Seven thin leads run openly along a stepper motor's +x flank to a connector housing behind it, three from the plate at its front and four out of the flank itself near its rear, and need a guard that can be taken off for service. From the motor's axis, the motor is 42.3 mm square with corners cut by 4.5 mm; the housing's seat for the guard has its flank at x = 29.8, flats at y = ±19.7 from x = 8 outward and 45 degree corners between, with M2 threads at x = 17.5, 9 and 30.5 mm from its rear end; housing and back plate together are 44 mm long, the motor 48, and the guard should finish flush with a 63 × 42.4 mm outline, that of the end cover on the housing's rear end. Apart from handling it carries no load, and 450 are made a year.

Flush on seats at 19.7 mm inside a 42.4 mm outline means 1.5 mm of thickness, so this is a sheet part: 5052, which bends well, laser-cut and anodised.

Four bends of 45 degrees follow the housing's cut corners, with an inside radius of 1.5 mm, one thickness. The length is 91 mm of the 92 available, so it never jams against the front plate.

Over the housing the two arms reach in to x = 9.5 and take the M2 countersunk screws. Beside the motor they can't, since the motor's flats stand at 21.15 mm and the arms' inner faces at 19.7. There I cut them back to x = 20, where the motor's own corner falls away. This cut starts 43.5 mm from the rear end, which leaves the wide part of each arm 0.5 mm of play in the 44 mm between the end cover and the motor's rear face: with a cut at 44 mm, one that comes out 0.1 mm long won't go in. The flank's inner face lies at x = 30, which leaves 8.8 mm beside the motor for the leads.

The part in CadQuery (millimetres):

```python
"""Side cover. Runs from the end cover to the motor plate over the leads; bent to an inside radius of one thickness."""

import math
import cadquery as cq

CLEAR = {1.6: 1.8, 2: 2.4, 2.5: 2.9, 3: 3.4, 6: 6.6}
SINK = {2: 4.6, 3: 5.7}
BODY_L = 370
MOTOR_PLATE_T = 6.35
MOTOR_L = 48
HOUSING_W, HOUSING_H, HOUSING_CORNER = 63, 42.4, 4.5
BACK_T = 5
TUBE_L = 39
COVER_T = 1.5
COVER_EDGE, COVER_NECK, COVER_GAP = 9.5, 20, 1
COVER_END_PLAY = 0.5  # of the arms' wide part, between end cover and motor
COVER_SCREW_X, COVER_SCREW_Z = 17.5, (9, 30.5)  # z from the tube's rear end
MOTOR_Y = BODY_L / 2 + MOTOR_PLATE_T
BACK_Y = MOTOR_Y + MOTOR_L + BACK_T
TUBE_Y = BACK_Y + TUBE_L
COVER_L = TUBE_Y - MOTOR_Y - COVER_GAP


def both_halves(upper):
    return upper + [(px, -py) for px, py in reversed(upper)]


def bent_block(corners, radius):
    """A block through the corners, rounded everywhere but at the open edge."""
    return (
        cq.Workplane("XY")
        .polyline(corners)
        .close()
        .extrude(COVER_L)
        .edges("|Z and (not <X)")
        .fillet(radius)
    )


x, y, c, t = HOUSING_W / 2, HOUSING_H / 2, HOUSING_CORNER, COVER_T
shift = t * math.tan(math.radians(22.5))
outer = both_halves([(COVER_EDGE, y), (x - c, y), (x, y - c)])
inner = both_halves([(COVER_EDGE, y - t), (x - c - shift, y - t), (x - t, y - c - shift)])

neck = (
    cq.Workplane("XY")
    .box(HOUSING_W, HOUSING_H, COVER_L, centered=(False, True, False))
    .translate((COVER_NECK - HOUSING_W, 0, TUBE_L + BACK_T - COVER_END_PLAY))
)
cover = bent_block(outer, 2 * t).cut(bent_block(inner, t)).cut(neck)

cover = (
    cover.copyWorkplane(cq.Workplane("ZX", origin=(0, y, 0)))
    .pushPoints([(z, COVER_SCREW_X) for z in COVER_SCREW_Z])
    .cskHole(CLEAR[2], SINK[2], 90, depth=t)
    .copyWorkplane(cq.Workplane("XZ", origin=(0, -y, 0)))
    .pushPoints([(COVER_SCREW_X, z) for z in COVER_SCREW_Z])
    .cskHole(CLEAR[2], SINK[2], 90, depth=t)
)

result = cover
```
